The front end of a servo motor bolts to the machine, holds the front shaft bearing and closes the housing. Distances run rearward from the mounting face.

- Machine: 130 mm square, pilot 110 h7 × 3 mm, four M8 bolts on a 145 mm circle at 45°. Only the pilot may stand proud.
- Housing: face at 12 mm, bore 118 mm, sealed by a 1.5 mm O-ring. Four M5 threads at radius 68 mm, at 29° anticlockwise from the right, seen from the rear, and every 90° on; screw heads with washers are 6.2 mm high.
- Bearing: 62 mm outside, from 0 to 16 mm, clamped from behind by a ring with four M4 threads at radius 36.5 mm, at 45°. Its screws come from the front and have bonded seals, because their holes lead into the housing; heads with seals are 7 mm across and 5 mm high. A circlip on the 30 mm shaft is fitted from the front.
- Coil heads: from 11.5 mm rearward, radii 41.4 to 55.4 mm.
- Load: 1,715 N radial and 490 N axial at the bearing.
- Coolant splash, but the machine closes the shaft's passage; 20,000 a year.

The bearing load and the bolted corners call for a solid 12 mm plate. That thickness freezes slowly, so I cast it in A356 in a gravity die, which can feed it, and turn both sides.

The bearing seat is 15.85 mm deep. The bearing stands 0.15 mm proud, so the ring clamps it and not the hub. A 45 mm mouth in front gives access to the circlip.

Behind the plate, a ring-shaped room with its floor at 9.5 mm leaves 2 mm before the coil heads. The spigot is 0.02 mm under the housing bore, because it lines up the bearings. Its groove is 1.2 mm deep and squeezes the O-ring by 20%.

Four notches 7 mm deep sink the M5 heads 0.8 mm below the mounting face. Ribbed pockets inside the pilot and behind the plate take out metal and leave the mounting face plain.

The model, in FreeCAD:

```python
"""Flange."""

import math
import FreeCAD as App
import Part
from FreeCAD import Vector

STOCK, FLANGE_STOCK = 0.6, 1  # on cast faces that are machined; the flange comes from a gravity die
DRAFT = 1
CORE_DRAFT = 2.5
POCKET_DRAFT = 4
FLOOR_R = 0.5
LEAD_IN = 0.5
CLEAR = {3: 3.4, 4: 4.5, 5: 5.5}
SPIGOT_L = 4.5
BEARING_SPIGOT_PLAY = 0.02
GROOVE_AT = 0.8
GROOVE_W = 2
GROOVE_DEPTH = 1.2
SQUARE = 130
FRAME_S = 12
TIE_R, TIE_ANGLE = 68, 29
TIE_ANGLES = [TIE_ANGLE + 90 * k for k in range(4)]
CORNER_D, MOUNT_PCD, MOUNT_D = 165, 145, 9
PILOT_D, PILOT_L = 110, 3  # h7
MOUNT_ANGLES = range(45, 360, 90)
NOTCH_W, NOTCH_DEPTH = 12.5, 7  # the notches' floors stay as cast, deep enough to keep the screw heads under the mounting face
DISH_D, DISH_Z, MOUTH_D = 92, -2.5, 45
POCKET_IN, POCKET_OUT, POCKET_Z, POCKET_RIBS = 34.5, 44, 6.5, 4
PLATE_BOSS_R = 6.5
HUB_BOSS_R = 4.3
FRONT_HUB_R, FLANGE_ROOM_R, FLANGE_FLOOR_Z = 37, 56.1, 9.5
CORING_IN, CORING_OUT, CORING_Z, CORING_RIBS, RIB_W = 47, 54, 3.5, 4, 3.5
PLATE_SCREW_R, PLATE_ANGLES, PLATE_SEAT_Z, PLATE_CBORE = 36.5, MOUNT_ANGLES, 3, 8
PLATE_D = 81
PLATE_DRAW = 0.15
FRAME_BORE = 118
FRONT_BEARING, FRONT_BEARING_S = (30, 62, 16), 0


def polar(r, angle):
    return r * math.cos(math.radians(angle)), r * math.sin(math.radians(angle))


def circle_of(r, angles, z=0):
    """Places on a circle."""
    return [Vector(*polar(r, a), z) for a in angles]


def lean(depth, angle=CORE_DRAFT):
    return depth * math.tan(math.radians(angle))


def half_section(points):
    """A polygon in the XZ plane; a third number rounds its corner."""
    corners = [Vector(p[0], 0, p[1]) for p in points]
    ends = []  # where each corner begins and ends, and the middle of its arc
    for i, p in enumerate(corners):
        if len(points[i]) == 2:
            ends.append((p, None, p))
            continue
        radius = points[i][2]
        a = (corners[i - 1] - p).normalize()
        b = (corners[(i + 1) % len(corners)] - p).normalize()
        half = a.getAngle(b) / 2
        reach = radius / math.tan(half)
        middle = p + (a + b).normalize() * (radius / math.sin(half) - radius)
        ends.append((p + a * reach, middle, p + b * reach))
    edges = []
    for i, (first, middle, last) in enumerate(ends):
        edges.append(Part.LineSegment(ends[i - 1][2], first).toShape())
        if middle is not None:
            edges.append(Part.Arc(first, middle, last).toShape())
    return Part.Face(Part.Wire(edges))


def revolve(section):
    return section.revolve(Vector(0, 0, 0), Vector(0, 0, 1), 360)


def ring_section(bore, outside, z0, z1):
    return half_section([(bore / 2, z0), (outside / 2, z0), (outside / 2, z1), (bore / 2, z1)])


def skim(contour, z_free):
    """What the lathe takes off between a contour and the free side."""
    return half_section([*contour, (contour[-1][0], z_free), (contour[0][0], z_free)])


def spigot_contour(d, z, way, rim):
    """A joint face from the rim inward, then its spigot with the lead-in."""
    r, tip = d / 2, z + way * SPIGOT_L
    return [(rim, z), (r, z), (r, tip - way * LEAD_IN), (r - 2 * LEAD_IN, tip + way * LEAD_IN)]


def o_ring_groove(seat, z, way):
    """Root diameter and the two flanks."""
    return (seat - 2 * GROOVE_DEPTH, *sorted((z + way * GROOVE_AT, z + way * (GROOVE_AT + GROOVE_W))))


def groove_section(groove):
    root, z0, z1 = groove
    return ring_section(root, root + 4 * GROOVE_DEPTH, z0, z1)


def cast_spigot(d, z, way, stock=STOCK):
    """The boss from which a spigot is turned."""
    r, tip = d / 2 + stock, z + way * SPIGOT_L
    return half_section([(0, z), (r + lean(SPIGOT_L), z), (r, tip), (0, tip)])


def cast_room(r_in, r_out, mouth, floor, radius=1.5, draft=CORE_DRAFT):
    """A cored room that narrows from its mouth to its floor; r_in 0 has no hub."""
    step = lean(abs(floor - mouth), draft)
    inner = [(r_in, mouth), (r_in + step, floor, radius)] if r_in else [(0, mouth), (0, floor)]
    return half_section([*inner, (r_out - step, floor, radius), (r_out, mouth)])


def rounded_outline(corners, radius, z):
    """A closed wire from its corner arcs: centre, start angle, end angle, and
    whether an arc about the Z axis (or else a line) leads to the next corner."""
    arcs = []
    for (x, y), start, end, _ in corners:
        arcs.append([Vector(x, y, z) + Vector(*polar(radius, a), 0) for a in (start, (start + end) / 2, end)])
    edges = []
    for i, arc in enumerate(arcs):
        edges.append(Part.Arc(*arc).toShape())
        p, q = arc[2], arcs[(i + 1) % len(arcs)][0]
        if corners[i][3]:
            middle = Vector(p.x + q.x, p.y + q.y, 0).normalize() * math.hypot(p.x, p.y)
            edges.append(Part.Arc(p, middle + Vector(0, 0, z), q).toShape())
        else:
            edges.append(Part.LineSegment(p, q).toShape())
    return Part.Wire(edges)


def drafted(corners, radius, z0, z1, draft):
    """A solid that narrows from z0 to z1."""
    end_radius = radius - lean(abs(z1 - z0), draft)
    return Part.makeLoft([rounded_outline(corners, radius, z0), rounded_outline(corners, end_radius, z1)], True, True)


def cored_pockets(outlines, mouth, floor, radius=2, draft=POCKET_DRAFT):
    """Drafted pockets, rounded at the floor."""
    pockets = []
    for corners in outlines:
        pocket = drafted(corners, radius, mouth, floor, draft)
        floor_edges = [e for e in pocket.Edges if abs(e.CenterOfMass.z - floor) < 1e-4]
        pockets.append(pocket.makeFillet(FLOOR_R, floor_edges))
    return pockets


FLANGE_RIM = 84
FRONT_SHOULDER = FRONT_BEARING_S + FRONT_BEARING[2]
FLANGE_FRONT = [(FLANGE_RIM, 0), (PILOT_D / 2, 0), (PILOT_D / 2, LEAD_IN - PILOT_L), (PILOT_D / 2 - LEAD_IN, -PILOT_L), (DISH_D / 2 - 1, -PILOT_L)]
FLANGE_REAR = spigot_contour(FRAME_BORE - BEARING_SPIGOT_PLAY, FRAME_S, 1, FLANGE_RIM)
HUB_FACE_S = FRONT_SHOULDER - PLATE_DRAW
FLANGE_BORE = [(PLATE_D / 2 + 1, HUB_FACE_S), (FRONT_BEARING[1] / 2 + LEAD_IN, HUB_FACE_S), (FRONT_BEARING[1] / 2, HUB_FACE_S - LEAD_IN),
               (FRONT_BEARING[1] / 2, FRONT_BEARING_S), (MOUTH_D / 2 - 1, FRONT_BEARING_S)]
FLANGE_GROOVE = o_ring_groove(FRAME_BORE, FRAME_S, 1)


def between_ribs(inner, outer, start, start_w, end, end_w, radius=2):
    """The corners of a ring's sector between two ribs, given by their angles and widths."""
    def aside(r, width):
        return math.degrees(math.asin((width / 2 + radius) / r))

    r_out, r_in = outer - radius, inner + radius
    a, b = start + aside(r_out, start_w), end - aside(r_out, end_w)
    c, d = end - aside(r_in, end_w), start + aside(r_in, start_w)
    return [(polar(r_out, a), start - 90, a, True),
            (polar(r_out, b), b, end + 90, False),
            (polar(r_in, c), end + 90, c + 180, True),
            (polar(r_in, d), d + 180, start + 270, False)]


def plate_corners(radius=2):
    """The corners of the square where the corner circle trims it."""
    r = CORNER_D / 2 - radius
    a = math.degrees(math.acos((SQUARE / 2 - radius) / r))
    corners = []
    for turn in range(0, 360, 90):
        corners.append((polar(r, turn + a), turn, turn + a, True))
        corners.append((polar(r, turn + 90 - a), turn + 90 - a, turn + 90, False))
    return corners


def flange_casting():
    flange = drafted(plate_corners(), 2, FRAME_S + FLANGE_STOCK, -FLANGE_STOCK, DRAFT)
    pilot = revolve(half_section([(0, 0), (PILOT_D / 2 + FLANGE_STOCK + lean(PILOT_L), 0), (PILOT_D / 2 + FLANGE_STOCK, -PILOT_L - FLANGE_STOCK), (0, -PILOT_L - FLANGE_STOCK)]))
    spigot = revolve(cast_spigot(FRAME_BORE, FRAME_S, 1, FLANGE_STOCK))
    hub = revolve(ring_section(0, 2 * FRONT_HUB_R + 4, FRAME_S, FRONT_SHOULDER + FLANGE_STOCK))
    flange = flange.fuse(pilot).fuse(spigot).fuse(hub).removeSplitter()
    # Room for the coil ends, the bearing seat, and the dish inside the pilot
    flange = flange.cut(revolve(cast_room(FRONT_HUB_R, FLANGE_ROOM_R, FRONT_SHOULDER + FLANGE_STOCK, FLANGE_FLOOR_Z, 1)))
    boss_l = FRONT_SHOULDER + FLANGE_STOCK - FLANGE_FLOOR_Z
    for place in circle_of(PLATE_SCREW_R, PLATE_ANGLES, FLANGE_FLOOR_Z):
        flange = flange.fuse(Part.makeCone(HUB_BOSS_R, HUB_BOSS_R - lean(boss_l), boss_l, place))
    flange = flange.removeSplitter()
    flange = flange.cut(revolve(cast_room(0, FRONT_BEARING[1] / 2 - FLANGE_STOCK, FRONT_SHOULDER + FLANGE_STOCK, FRONT_BEARING_S + FLANGE_STOCK, 1)))
    flange = flange.cut(revolve(cast_room(0, DISH_D / 2, -PILOT_L - FLANGE_STOCK, DISH_Z, 0.8)))
    mouth_l = FRONT_BEARING_S + FLANGE_STOCK - DISH_Z
    flange = flange.cut(Part.makeCone(MOUTH_D / 2, MOUTH_D / 2 - lean(mouth_l, 2 * CORE_DRAFT), mouth_l, Vector(0, 0, DISH_Z)))
    # Pockets between ribs, in the dish and behind it; the mounting face is plain
    inner = []
    for a in PLATE_ANGLES:
        inner.append(between_ribs(POCKET_IN, POCKET_OUT, a - 180 / POCKET_RIBS, RIB_W, a, 2 * PLATE_BOSS_R))
        inner.append(between_ribs(POCKET_IN, POCKET_OUT, a, 2 * PLATE_BOSS_R, a + 180 / POCKET_RIBS, RIB_W))
    for pocket in cored_pockets(inner, DISH_Z, POCKET_Z):
        flange = flange.cut(pocket)
    behind = [between_ribs(CORING_IN, CORING_OUT, a, RIB_W, a + 360 / CORING_RIBS, RIB_W) for a in MOUNT_ANGLES]
    for pocket in cored_pockets(behind, FLANGE_FLOOR_Z, CORING_Z):
        flange = flange.cut(pocket)
    # Notches for the heads of the frame screws
    x, y = polar(TIE_R, TIE_ANGLE)
    slot = [((x, y), 90, 270, False), ((x + NOTCH_W, y), 270, 450, False)]
    notch = drafted(slot, NOTCH_W / 2, -FLANGE_STOCK, NOTCH_DEPTH, POCKET_DRAFT)
    for k in range(4):
        flange = flange.cut(notch.rotated(Vector(0, 0, 0), Vector(0, 0, 1), 90 * k))
    return flange


flange = flange_casting()
flange = flange.cut(revolve(skim(FLANGE_FRONT, -10)))
flange = flange.cut(revolve(skim(FLANGE_REAR, 30)))
flange = flange.cut(revolve(skim(FLANGE_BORE, 30)))
flange = flange.cut(revolve(groove_section(FLANGE_GROOVE)))
for place in circle_of(MOUNT_PCD / 2, MOUNT_ANGLES, -10):
    flange = flange.cut(Part.makeCylinder(MOUNT_D / 2, 40, place))
for place in circle_of(TIE_R, TIE_ANGLES, -10):
    flange = flange.cut(Part.makeCylinder(CLEAR[5] / 2, 40, place))
for place in circle_of(PLATE_SCREW_R, PLATE_ANGLES, -10):
    flange = flange.cut(Part.makeCylinder(CLEAR[4] / 2, 40, place))
    flange = flange.cut(Part.makeCylinder(PLATE_CBORE / 2, PLATE_SEAT_Z + 10, place))

result = flange.removeSplitter()
Part.show(result)
```
